- Turns on a robot's base and carries its shoulder. 400 a year.
- Datum: upright axis at the robot's foot (x forward, y left, z up).
- Base reducer: flange at z 285, body 416 mm, 20 M12 on a 452 mm circle. Its gears above run in oil.
- Base motor: upright at x −160.5, seat z 455.
- Shoulder axis: x 350, z 675. Reducer on face y −45, body 340 mm, 24 M12 on 370 mm. Motor on the same axis, from the left.
- Both motors: 190 mm square, pilot 130 mm, four M12 on 215 mm.
- Counterbalance: 40 mm pin, 49 mm deep in the column, at x −470, z 640, eye centred on y −300, pulling with up to 33 kN.
- Cables rise through the middle in a 100 mm tube with a 120 mm seal.
- Shoulder torque: 15 kN m peak. The shoulder needs end stops at 236 mm radius.
- Base stop: a lug in front, 48 mm wide and out to 318 mm radius at z 289 to 337, pushes a trailing stop on the base.
- Cable clamp shelf: on a face at y −250, two M10 at x −84 and −16, z 385.
- Coolant splash.

Two large reducer seats at right angles, an oil room and a distant pin must stay true to each other under 15 kN m. A single ductile-iron sand casting does this, milled from four sides and drilled in a jig.

The lower skirt closes over the base gears with a 25 mm deck, which carries the upright motor and the tube's seal. From it a hollow neck rises to a 430 mm drum round the shoulder axis. The shoulder reducer bolts to a solid ring 40 mm deep. At peak torque each of its screws passes 15,000 / 0.185 / 24 = 3.4 kN, which friction under an M12 can hold.

The shoulder motor sits 46 mm deep in the drum's back, which shortens the overhang on that side.

Two struts, one level and one rising from the skirt, form a triangle out to the counterbalance pin, so in the upright plane its 33 kN stretches and presses them. The eye stands 80 mm outside them at the pin, about 150 mm at the skirt and over 250 mm at the neck, which also bends them sideways. The pin's boss is reamed right through, 78 mm, and the pin fills the outer 49 mm. Two bosses beside the shoulder take the end-stop pins.

The part in FreeCAD (millimetres):

```python
"""Rotating column."""

import math
import FreeCAD as App
import Part
from FreeCAD import Vector

SHOULDER_X, SHOULDER_Z = 350, 675
LIMITS = {"A2": (-140, -5)}
STOCK = 3  # left on cast faces for machining
SKIRT_R, SKIRT_Z, SKIRT_ROOM, COLUMN_DECK, DECK_T = 242, 285, 212, 455, 25
DRUM_R, DRUM_Y, DRUM_BACK = 215, -45, 100
WELL_R, WELL_Y, WELL_WALL = 138, 50, 24  # the A2 motor is sunk in the drum
A2_RING_R, A2_RING_T = 202, 40  # solid metal for the A2 reducer's screws
A1_MODULE = 3
A1_PINION = 20
A1_WHEEL = 87
A1_MOTOR_X = -A1_MODULE * (A1_PINION + A1_WHEEL) / 2
TUBE_D = 100
TUBE_SEAL = (TUBE_D, 120, 12)
TUBE_SEAL_Z = COLUMN_DECK - DECK_T + 12.5
TAIL = (-470, 640)
TAIL_FACE = -258
PIN_D = 40
SHELF_PAD_Y = -250
CLAMP_SHELF_Z = 425
CLAMP_SHELF_T = 8
CLAMP_SHELF_X = -50
A2_BUFFER_R = 236
STOP_BUFFER_D = 40
STOP_PIN_D, STOP_PIN_IN, STOP_BOSS_R = 30, 70, 30
A2_LUG = 128
LUG_W = 36
OVERRUN = 2
A1_LUG_R, A1_LUG_W = 318, 48
HUB_R = 200
HUB_FACE = -85
X, Y, Z = Vector(1, 0, 0), Vector(0, 1, 0), Vector(0, 0, 1)
THREAD_PITCH = {10: 1.5, 12: 1.75}


def pos(x, y, z=0):
    return App.Placement(Vector(x, y, z), App.Rotation())


def turn(axis, angle):
    return App.Placement(Vector(0, 0, 0), App.Rotation(axis, angle))


def facing(origin, normal):
    """A frame on a face, with z out of it."""
    return App.Placement(Vector(*origin), App.Rotation(X, normal.cross(X), normal, "ZXY"))


def polar(r, angle):
    return r * math.cos(math.radians(angle)), r * math.sin(math.radians(angle))


def circle_of(d, count, start=0):
    return [polar(d / 2, start + 360 * k / count) for k in range(count)]


def holes(at, points, d, depth, tip=False):
    """Holes from the face `at` inward; with a tip they end in the drill's point."""
    tool = Part.makeCylinder(d / 2, depth, Vector(0, 0, -depth))
    if tip:
        tool = tool.fuse(Part.makeCone(0, d / 2, 0.3 * d, Vector(0, 0, -depth - 0.3 * d)))
    return [tool.transformed((at * pos(*p)).toMatrix()) for p in points]


def taps(at, points, d, depth, fine=0):
    """Tapped holes from the face `at` inward, with the core drilled two pitches deeper."""
    pitch = fine or THREAD_PITCH[d]
    core = round(d - pitch + 0.01, 1)
    tool = Part.makeCylinder(d / 2, depth, Vector(0, 0, -depth))
    tool = tool.fuse(Part.makeCylinder(core / 2, 2 * pitch, Vector(0, 0, -depth - 2 * pitch)))
    return [tool.transformed((at * pos(*p)).toMatrix()) for p in points]


def screw_taps(at, points, d, length, grip, depth=None):
    """The tapped holes of a pattern of screws: heads on the face `at`, through `grip` of work."""
    return taps(at * pos(0, 0, -grip), points, d, depth or length - grip + 2 * THREAD_PITCH[d])


def bore(at, d, depth, inner=0):
    """A round cut that rises `depth` from its floor `at`; a ring if it has an inner diameter."""
    tool = Part.makeCylinder(d / 2, depth)
    if inner:
        tool = tool.cut(Part.makeCylinder(inner / 2, depth))
    return tool.transformed(at.toMatrix())


def rounded_plate(w, h, depth, radius):
    """A plate on z = 0, centred on the origin, with round corners."""
    plate = Part.makeBox(w, h, depth, Vector(-w / 2, -h / 2, 0))
    return plate.makeFillet(radius, [e for e in plate.Edges if e.BoundBox.ZLength > depth / 2])


def flat(at, w, h, depth):
    """A milled face, w x h, with the cutter's corners."""
    return rounded_plate(w, h, depth, 10).transformed(at.toMatrix())


def drum(at, r, length, edge=0):
    """A cylinder that rises from `at`, with rounded edges."""
    solid = Part.makeCylinder(r, length)
    if edge:
        solid = solid.makeFillet(edge, [e for e in solid.Edges if isinstance(e.Curve, Part.Circle)])
    return solid.transformed(at.toMatrix())


def block(x0, x1, y0, y1, z0, z1, edge=0):
    solid = Part.makeBox(x1 - x0, y1 - y0, z1 - z0, Vector(x0, y0, z0))
    return solid.makeFillet(edge, solid.Edges) if edge else solid


def belt(y, a, ra, b, rb):
    """The outline round two circles, in the x-z plane at y."""
    way = math.degrees(math.atan2(b[1] - a[1], b[0] - a[0]))
    side = math.degrees(math.acos((ra - rb) / math.dist(a, b)))

    def on(c, r, angle):
        dx, dz = polar(r, way + angle)
        return Vector(c[0] + dx, y, c[1] + dz)

    return Part.Face(Part.Wire([
        Part.Arc(on(a, ra, side), on(a, ra, 180), on(a, ra, -side)).toShape(),
        Part.LineSegment(on(a, ra, -side), on(b, rb, -side)).toShape(),
        Part.Arc(on(b, rb, -side), on(b, rb, 0), on(b, rb, side)).toShape(),
        Part.LineSegment(on(b, rb, side), on(a, ra, side)).toShape(),
    ]))


def turned(profile):
    """A solid of revolution about z through (radius, z) points; a point's third number rounds its corner."""
    points = [Vector(p[0], 0, p[1]) for p in profile]
    edges, last = [], points[0]
    for i in range(1, len(points)):
        corner = points[i]
        if len(profile[i]) > 2:
            r = profile[i][2]
            a = (points[i - 1] - corner).normalize()
            b = (points[(i + 1) % len(points)] - corner).normalize()
            half = a.getAngle(b) / 2
            inward = (a + b).normalize()
            start, end = corner + a * (r / math.tan(half)), corner + b * (r / math.tan(half))
            middle = corner + inward * (r / math.sin(half) - r)
            edges += [Part.LineSegment(last, start).toShape(), Part.Arc(start, middle, end).toShape()]
            last = end
        else:
            edges.append(Part.LineSegment(last, corner).toShape())
            last = corner
    edges.append(Part.LineSegment(last, points[0]).toShape())
    solid = Part.Face(Part.Wire(edges)).revolve(Vector(0, 0, 0), Z, 360)
    return Part.makeSolid(solid.Shells[0])  # with its faces outward


def spline(points, start, end):
    """A cubic spline through points at the parameters 0, 1, 2..., with its derivatives at both ends."""
    last = len(points) - 1
    rates, weights = [start], [0]
    for i in range(1, last):
        w = 1 / (4 - weights[-1])
        rates.append(((points[i + 1] - points[i - 1]) * 3 - rates[-1]) * w)
        weights.append(w)
    rates.append(end)
    for i in range(last - 1, 0, -1):
        rates[i] = rates[i] - rates[i + 1] * weights[i]
    poles = [points[0], points[0] + start * (1 / 3)]
    for i in range(1, last):
        poles.append(points[i] * 2 - points[i + 1] + (rates[i] * 2 + rates[i + 1]) * (1 / 3))
    poles += [points[-1] - end * (1 / 3), points[-1]]
    curve = Part.BSplineCurve()
    curve.buildFromPolesMultsKnots(poles, [4] + [1] * (last - 1) + [4], [float(k) for k in range(last + 1)], False, 3)
    return curve.toShape()


def section(x, y0, y1, z0, z1, n, mid):
    """The outline across X at x: y0 to y1 wide at height mid, z0 to z1 high. n: 2 an ellipse, 6 nearly square."""
    y, half, edges = (y0 + y1) / 2, (y1 - y0) / 2, []
    for high in (z1 - mid, z0 - mid):
        turns = [k * math.pi / 400 for k in range(401)]
        rise = [abs(math.sin(t)) ** (2 / n) if 0 < k < 400 else 0 for k, t in enumerate(turns)]
        fine = [Vector(x, y + half * math.copysign(abs(math.cos(t)) ** (2 / n), math.cos(t)), mid + high * r) for t, r in zip(turns, rise)]
        run = [0]
        for a, b in zip(fine, fine[1:]):
            run.append(run[-1] + (b - a).Length)
        points, i = [fine[0]], 0
        for k in range(1, 16):
            s = run[-1] * k / 16
            while run[i + 1] <= s:
                i += 1
            points.append(fine[i] + (fine[i + 1] - fine[i]) * ((s - run[i]) / (run[i + 1] - run[i])))
        points.append(fine[-1])
        speed = math.copysign(run[-1] / 16, high)
        edges.append(spline(points, Vector(0, 0, speed), Vector(0, 0, -speed)))
    return Part.Wire(edges)


def even(rows, count=16):
    """Rows at even steps, on curves that pass through the given ones and never overshoot them."""
    steps = [b[0] - a[0] for a, b in zip(rows, rows[1:])]
    rates = [[(v - u) / h for u, v in zip(a, b)] for a, b, h in zip(rows, rows[1:], steps)]
    slopes = [rates[0], *([2 * p * q / (p + q) if p * q > 0 else 0 for p, q in zip(a, b)] for a, b in zip(rates, rates[1:])), rates[-1]]
    out = []
    for i in range(count):
        s, k = i * sum(steps) / (count - 1), 0
        while k < len(steps) - 1 and s > steps[k]:
            s, k = s - steps[k], k + 1
        t, h = s / steps[k], steps[k]
        out.append([(1 + 2 * t) * (1 - t) ** 2 * a + t * (1 - t) ** 2 * h * p + t * t * (3 - 2 * t) * b + t * t * (t - 1) * h * q for a, b, p, q in zip(rows[k], rows[k + 1], slopes[k], slopes[k + 1])])
    return out


def body(rows, wall=0, at=App.Placement()):
    """A smooth solid along X through rows (x, y0, y1, z0, z1, n, mid); with a wall, the room inside it."""
    wires = [section(x, y0 + wall, y1 - wall, z0 + wall, z1 - wall, n, mid).transformed(at.toMatrix()) for x, y0, y1, z0, z1, n, mid in even(rows)]
    return Part.makeLoft(wires, True, False, False, 8)


def along_y(y, x=0, z=0, way=Vector(0, -1, 0)):
    return facing((x, y, z), way)


def level(z, x=0, y=0, way=Vector(0, 0, 1)):
    return facing((x, y, z), way)


def behind(at, z):
    return at * pos(0, 0, -z)


def flipped(at):
    return at * turn(X, 180)


DOWN = Vector(0, 0, -1)
# Brushless servo with resolver and spring brake: flange on z = 0, shaft along +z
BIG_MOTOR_PILOT, BIG_MOTOR_PCD, BIG_MOTOR_SCREW, BIG_MOTOR_FLANGE = 130, 215, 12, 18
# Cycloidal reducers: the case, and the flange's two faces behind the output face
A1_GEAR_BODY_D, A1_GEAR_FLANGE = 416, (25, 50)
A2_GEAR_BODY_D, A2_GEAR_FLANGE = 340, (20, 45)
SHOULDER = pos(SHOULDER_X, 0, SHOULDER_Z)
A1_AT = level(SKIRT_Z - A1_GEAR_FLANGE[1], way=DOWN)
A1_MOTOR_AT = level(COLUMN_DECK, A1_MOTOR_X, way=DOWN)
A2_AT = along_y(DRUM_Y - A2_GEAR_FLANGE[1])
A2_MOTOR_AT = along_y(WELL_Y) * turn(Z, 180)
SHELF_AT = along_y(SHELF_PAD_Y - CLAMP_SHELF_T, CLAMP_SHELF_X, CLAMP_SHELF_Z - 40)


def motor_taps(at, length, depth=None):
    return screw_taps(flipped(behind(at, BIG_MOTOR_FLANGE)), circle_of(BIG_MOTOR_PCD, 4, 45), BIG_MOTOR_SCREW, length, BIG_MOTOR_FLANGE, depth)


def motor_seat(at, wall):
    return bore(flipped(behind(at, -wall - 1)), BIG_MOTOR_PILOT, wall + 1, BIG_MOTOR_PILOT - 12)


def port(at, depth):
    return taps(at, [(0, 0)], 16, depth, 1.5)


def buffer_places(r, y, lug, limits, way):
    """Where the two buffers stand that a stop lug meets just past the ends of its range."""
    touch = math.degrees(math.asin((LUG_W + STOP_BUFFER_D) / 2 / r)) + OVERRUN
    ends = sorted(lug + way * v for v in limits)
    return [along_y(y, *polar(r, -a)) for a in (ends[0] - touch, ends[1] + touch)]


A2_BUFFERS = [SHOULDER * p for p in buffer_places(A2_BUFFER_R, HUB_FACE + 12, A2_LUG, LIMITS["A2"], 1)]
UPRIGHT = turn(Y, -90)  # rows run up: their z is -x
NECK_ROWS = [(345, -120, 150, -228, -90, 2.4, -160), (420, -135, 160, -335, -75, 2.6, -200), (500, -52, 118, -448, -72, 3.2, -260), (600, -36, 92, -500, -85, 4.5, -290),
             (720, -34, 90, -480, -112, 4.5, -300), (820, -32, 88, -440, -205, 4.5, -320)]
TAIL_ROWS = ([(-480, -250, -190, 605, 687, 4, 645), (-300, -236, -168, 618, 700, 4, 658), (-80, -182, -118, 606, 700, 4, 652), (140, -30, 40, 590, 720, 4, 655)],
             [(-478, -248, -192, 581, 650, 4, 615), (-330, -232, -170, 480, 560, 4, 520), (-200, -186, -120, 385, 480, 4, 432), (-130, -170, -104, 345, 440, 4, 392)])


def stop_boss(at, axis, root, root_r, back):
    """The boss of a stop pin, and its web toward the joint's axis; the web begins `back` behind the boss's face."""
    x, y, z = at.Base.x, at.Base.y, at.Base.z
    foot = axis + Vector(x - axis.x, 0, z - axis.z).normalize() * root
    boss = drum(behind(at, STOP_PIN_IN + 14), STOP_BOSS_R, STOP_PIN_IN + 14 + STOCK, 2)
    web = belt(y + STOP_PIN_IN + 10, (foot.x, foot.z), root_r, (x, z), STOP_BOSS_R - 2)
    return boss.fuse(web.extrude(Vector(0, back - STOP_PIN_IN - 10, 0)))


def column_casting():
    roof = COLUMN_DECK - DECK_T
    column = turned([(0, SKIRT_Z - STOCK), (SKIRT_R, SKIRT_Z - STOCK), (SKIRT_R, 405), (SKIRT_R - 12, 436), (SKIRT_R - 40, COLUMN_DECK - 2), (0, COLUMN_DECK - 2)])
    column = column.fuse(body(NECK_ROWS, at=UPRIGHT))
    column = column.fuse(drum(SHOULDER * along_y(DRUM_BACK - 4), DRUM_R, DRUM_BACK - DRUM_Y - 4 + STOCK, 2))
    for rows in TAIL_ROWS:
        column = column.fuse(body(rows))
    column = column.fuse(drum(along_y(-180, *TAIL), 47, -180 - TAIL_FACE + STOCK, 2))
    column = column.fuse([block(A1_MOTOR_X - 100, A1_MOTOR_X + 100, -100, 100, 415, COLUMN_DECK - 1, 2), drum(level(440), 62, COLUMN_DECK - 440)])
    column = column.fuse(rounded_plate(180, 180, STOCK + 1, 12).translated(Vector(A1_MOTOR_X, 0, COLUMN_DECK - 1)))
    column = column.fuse(block(CLAMP_SHELF_X - 58, CLAMP_SHELF_X + 58, SHELF_PAD_Y - STOCK, -200, CLAMP_SHELF_Z - 61, CLAMP_SHELF_Z - 18, 2))
    column = column.fuse(block(SKIRT_R - 10, A1_LUG_R, -A1_LUG_W / 2, A1_LUG_W / 2, SKIRT_Z + 4, SKIRT_Z + 52, 14))  # the lug that meets the trailing stop
    column = column.removeSplitter()

    pilot = A1_GEAR_BODY_D / 2 - STOCK
    column = column.cut(turned([(0, 200), (pilot, 200), (pilot, SKIRT_Z + 20), (SKIRT_ROOM, SKIRT_Z + 26), (SKIRT_ROOM, roof - 18), (SKIRT_ROOM - 14, roof), (0, roof)]))
    column = column.cut([drum(level(400), TUBE_D / 2 + 2, 100), drum(level(COLUMN_DECK + STOCK), 66, 420), drum(level(400, A1_MOTOR_X), BIG_MOTOR_PILOT / 2 - STOCK, 100)])
    cheek = drum(SHOULDER * along_y(DRUM_Y + 14), A2_BUFFER_R + 30, 200)
    ring = drum(SHOULDER * along_y(DRUM_Y + A2_RING_T), A2_RING_R, A2_RING_T)
    well = drum(SHOULDER * along_y(WELL_Y, way=Y), WELL_R + WELL_WALL, DRUM_BACK)
    column = column.cut(body([(COLUMN_DECK + 15, -62, 122, -395, -85, 3, -245), *NECK_ROWS[2:5]], 17, UPRIGHT).cut([cheek, ring, well]))
    walls = [drum(level(0), SKIRT_ROOM + 20, 900), cheek, ring]
    column = column.cut([body(NECK_ROWS[:3], 27, UPRIGHT).cut(walls), drum(along_y(-170, *TAIL), PIN_D / 2 - 4, 100)])
    column = column.fuse([stop_boss(at, SHOULDER.Base, DRUM_R - 32, 48, 28) for at in A2_BUFFERS])

    seat, room, y = A2_GEAR_BODY_D / 2 - STOCK, A2_GEAR_BODY_D / 2 + 18, -DRUM_Y
    floor, pilot = -WELL_Y - STOCK, BIG_MOTOR_PILOT / 2 - STOCK
    frame = SHOULDER * along_y(0)
    column = column.fuse(drum(frame * level(10 - DRUM_BACK), WELL_R + WELL_WALL, DRUM_BACK - WELL_Y + 16))
    inside = turned([(0, -DRUM_BACK - 10), (WELL_R + 3, -DRUM_BACK - 10), (WELL_R, floor), (pilot, floor), (pilot, 22 - WELL_Y), (WELL_R + 16, 22 - WELL_Y, 10),
                     (WELL_R + 20, 22 - DRUM_BACK), (room - 12, 22 - DRUM_BACK), (room, 34 - DRUM_BACK), (room, y - 56), (seat + 5, y - 44), (seat + 5, y - 26), (seat, y - 20), (seat, y + 10), (0, y + 10)])
    column = column.cut(inside.transformed(frame.toMatrix()))
    column = column.cut([drum(SHOULDER * along_y(DRUM_Y - STOCK), HUB_R + 8, 100), drum(SHOULDER * along_y(HUB_FACE + 4), A2_BUFFER_R + 14, 100)])
    notch = block(SKIRT_R - 16, SKIRT_R + 6, -14, 14, SKIRT_Z - 10, SKIRT_Z + 38)
    return column.cut([notch.transformed(turn(Z, a).toMatrix()) for a in range(18, 360, 18)])


COLUMN_FACES = [
    bore(level(SKIRT_Z, way=DOWN), 2 * SKIRT_R + 10, STOCK + 2, A1_GEAR_BODY_D - 20),
    bore(level(SKIRT_Z + 26, way=DOWN), A1_GEAR_BODY_D, 26, A1_GEAR_BODY_D - 20),
    flat(level(COLUMN_DECK, A1_MOTOR_X), 184, 184, STOCK + 1),
    motor_seat(A1_MOTOR_AT, DECK_T),
    bore(level(TUBE_SEAL_Z, way=DOWN), TUBE_SEAL[1], TUBE_SEAL[2] + 0.5, 96),
    bore(SHOULDER * along_y(DRUM_Y), 2 * HUB_R + 12, STOCK + 2, A2_GEAR_BODY_D - 20),
    bore(SHOULDER * along_y(DRUM_Y + 26), A2_GEAR_BODY_D, 26, A2_GEAR_BODY_D - 20),
    bore(SHOULDER * flipped(A2_MOTOR_AT), 2 * WELL_R - 6, STOCK + 2, BIG_MOTOR_PILOT - 20),
    motor_seat(SHOULDER * A2_MOTOR_AT, 22),
    bore(along_y(TAIL_FACE, *TAIL), 100, STOCK + 2),
    flat(behind(SHELF_AT, CLAMP_SHELF_T), 136, 60, STOCK + 2),
    *(bore(at, 2 * STOP_BOSS_R + 4, STOCK + 2) for at in A2_BUFFERS),
]
COLUMN_HOLES = [
    *holes(along_y(TAIL_FACE, *TAIL), [(0, 0)], PIN_D, -178 - TAIL_FACE),
    *screw_taps(behind(A1_AT, A1_GEAR_FLANGE[0]), circle_of(452, 20, 9), 12, 50, 25),
    *motor_taps(A1_MOTOR_AT, 35),
    *screw_taps(SHOULDER * behind(A2_AT, A2_GEAR_FLANGE[0]), circle_of(370, 24, 7.5), 12, 50, 25),
    *motor_taps(SHOULDER * A2_MOTOR_AT, 35, 23),
    *screw_taps(SHELF_AT, [(-34, 0), (34, 0)], 10, 25, CLAMP_SHELF_T),
    *(hole for at in A2_BUFFERS for hole in holes(at, [(0, 0)], STOP_PIN_D, STOP_PIN_IN, tip=True)),
    *port(level(COLUMN_DECK - 2, 0, 150), DECK_T),  # fill and drain
    *port(along_y(SKIRT_R, 0, 345, Y), SKIRT_R - SKIRT_ROOM + 2),
]

column = column_casting()
column = column.cut(COLUMN_FACES)
column = column.cut(COLUMN_HOLES)

result = column.removeSplitter()
Part.show(result)
```
